Between its two wheels, a robot's track chain must be held to a bowed path while it carries weight.

Datum: the large wheel's axis; x toward the small wheel.
- Wheels: pitch radius 121.3 mm at x = 0, and 40.6 mm at x = 383.
- Both runs bow outward on a 1,100 mm pitch-line radius, centred at (-23, ∓978).
- Chain: rollers 8.51 mm, 7.75 mm between the inner plates. Up to 600 N on a roller, at 0.64 m/s. Steering pushes the chain sideways.
- Seven fixing shanks of 9.9 mm: (118, ±72), (185, ±79), (260, ±60), (300, 0).
- Behind the rail, two clamp screws with 16 mm washers at y = ±18 hold the small wheel's drive head. To tension the chain they travel from x = 298 to 318, and the wheel goes with them, from x = 381 to 401. The screws must stay reachable from the front.
- Grit and water.
- Eight a year.

Contact pressure comes first. On an edge 6 mm wide, 600 N under a roller of 4.26 mm radius gives √(100 × 113,000 / (π × 4.26)) = about 920 MPa. Mild steel would flow under that, so the rail is 450 HB wear plate.

It is a flat frame cut by laser, with the running edges milled smooth. They lie 4.3 mm inside the pitch line, just under the rollers. At 6 mm thick the rail fits between the chain's inner plates with 0.9 mm on each side, so those plates also guide the chain in a turn.

The frame runs from x = 80 to 332 and stays clear of both wheels. Its corners at the small end are rounded by 8 mm to lead the rollers on. A window saves weight and leaves webs about 14 mm wide. Two notches, 18 mm wide and open toward the small wheel, let the clamp screws, their washers and the key through from the front, wherever the screws stand in their travel. Seven 10 mm holes fit the shanks with 0.1 mm of play. That is closer than the laser surely holds, so they are cut small and milled to size in one setting with the running edges.

The model, in build123d:

```python
"""Chain rail. A frame of hard plate. The rollers carry the robot's weight on its edge, and the chain's inner plates straddle it and take the side load."""

import math
from types import SimpleNamespace as Sizes
from build123d import *

DISC_R = 129
FLIPPER_L = 383
HEAD_CLAMP = (300, 18)
HEAD_TRAVEL = (-2, 18)  # from its place with a new chain. It takes up 34 mm, so a worn chain can be shortened by two links
POSTS = [(118, 72), (118, -72), (300, 0)]
RAIL_HOLE = 10
RAIL_SCREWS = [(185, 79), (185, -79), (260, 60), (260, -60)]
RUN_R = 1100
CHAIN = Sizes(pitch=12.7, links=102, roller=8.51, inside=7.75, plate=1.6, high=11.8, lug_top=8.9, lug_w=36.4, lug_l=11.5, holes=25.4,
              pin=(4.45, 17), joining_pin=20.9, clip=(8, 0.6))  # ISO 606 08B-1, K1 lugs
SPROCKET_TEETH, IDLER_TEETH = 20, 60
RAIL_X, RAIL_NOTCH, RAIL_T, RAIL_WEB, RAIL_WINDOW, RAIL_RAMP = (80, 332), 18, 6, 14, (132, 260), 8
DOWN = (Align.CENTER, Align.CENTER, Align.MAX)


def polar(radius, angle):
    return radius * math.cos(math.radians(angle)), radius * math.sin(math.radians(angle))


def shifted(spots, by):
    return [(x + by[0], y + by[1]) for x, y in spots]


def on_top(z, spots):
    """Seats for holes and screws: the origin lies on the face and +Z points out of it."""
    return [Pos(x, y, z) for x, y in spots]


def drill(seats, d, depth):
    with Locations(*[seat * Pos(0, 0, 0.3) for seat in seats]):
        Cylinder(d / 2, depth + 0.3, align=DOWN, mode=Mode.SUBTRACT)


def round_corners(sketch, radius, where=lambda v: True):
    """Fillets the true corners of a sketch."""
    def kinked(v):
        ways = [e.tangent_at(0 if (e @ 0 - Vector(v)).length < 1e-4 else 1) for e in sketch.edges() if min((e @ t - Vector(v)).length for t in (0, 1)) < 1e-4]
        return len(ways) == 2 and abs(ways[0].dot(ways[1])) < 0.999
    fillet([v for v in sketch.vertices() if where(v) and kinked(v)], radius)


SPROCKET_R, IDLER_R = (CHAIN.pitch / 2 / math.sin(math.pi / teeth) for teeth in (SPROCKET_TEETH, IDLER_TEETH))
RUN_X = (FLIPPER_L**2 + (RUN_R - IDLER_R) ** 2 - (RUN_R - SPROCKET_R) ** 2) / (2 * FLIPPER_L)
RUN_Y = -math.sqrt((RUN_R - IDLER_R) ** 2 - RUN_X**2)
TIP_ANGLE, HEEL_ANGLE = (math.degrees(math.atan2(-RUN_Y, x - RUN_X)) for x in (FLIPPER_L, 0))
TRACK_ARCS = [((FLIPPER_L, 0), SPROCKET_R, 0, TIP_ANGLE), ((RUN_X, RUN_Y), RUN_R, TIP_ANGLE, HEEL_ANGLE), ((0, 0), IDLER_R, HEEL_ANGLE, 180)]


def teardrop(out):
    """The chain's pitch line, moved outward."""
    at = lambda k, angle, side=1: Vector(TRACK_ARCS[k][0][0] + polar(TRACK_ARCS[k][1] + out, angle)[0], side * (TRACK_ARCS[k][0][1] + polar(TRACK_ARCS[k][1] + out, angle)[1]))
    run = lambda side: Edge.make_three_point_arc(at(1, TIP_ANGLE, side), at(1, (TIP_ANGLE + HEEL_ANGLE) / 2, side), at(1, HEEL_ANGLE, side))
    tip = Edge.make_three_point_arc(at(0, TIP_ANGLE, -1), at(0, 0), at(0, TIP_ANGLE))
    heel = Edge.make_three_point_arc(at(2, HEEL_ANGLE), at(2, 180), at(2, HEEL_ANGLE, -1))
    return Face(Wire([tip, run(1), heel, run(-1)]))


HEAD_CLAMPS = [(HEAD_CLAMP[0], side * HEAD_CLAMP[1]) for side in (1, -1)]


def rail_outline(out):
    """A rail's edge lies so far outside the pitch line. Its notches leave room for the drive head's clamp screws and their key."""
    with BuildSketch() as outline:
        add(teardrop(out))
        with Locations((sum(RAIL_X) / 2, 0)):
            Rectangle(RAIL_X[1] - RAIL_X[0], 4 * DISC_R, mode=Mode.INTERSECT)
        Circle(IDLER_R + 6, mode=Mode.SUBTRACT)
        round_corners(outline, RAIL_RAMP, lambda v: v.X > RAIL_X[1] - 1)
        with Locations(*shifted(HEAD_CLAMPS, (HEAD_TRAVEL[0] + RAIL_NOTCH, 0))):
            SlotCenterToCenter(2 * RAIL_NOTCH, RAIL_NOTCH, mode=Mode.SUBTRACT)
        round_corners(outline, 4)
    return outline.sketch


RAIL_EDGE = -CHAIN.roller / 2 - 0.05


def rail_window():
    with BuildSketch() as window:
        add(teardrop(RAIL_EDGE - RAIL_WEB))
        with Locations((sum(RAIL_WINDOW) / 2, 0)):
            Rectangle(RAIL_WINDOW[1] - RAIL_WINDOW[0], 4 * DISC_R, mode=Mode.INTERSECT)
        with Locations(Location((0, 0), 180)):
            Circle(IDLER_R + 6 + RAIL_WEB, mode=Mode.SUBTRACT)
        with Locations(*[Location((x, y), math.copysign(90, y)) for x, y in RAIL_SCREWS]):
            Circle(RAIL_WEB, mode=Mode.SUBTRACT)
        round_corners(window, 6)
    return window.sketch


with BuildPart() as rail:
    extrude(rail_outline(RAIL_EDGE), RAIL_T, dir=(0, 0, 1))
    extrude(rail_window(), RAIL_T, dir=(0, 0, 1), mode=Mode.SUBTRACT)
    drill(on_top(RAIL_T, POSTS + RAIL_SCREWS), RAIL_HOLE, RAIL_T)

result = rail.part
```
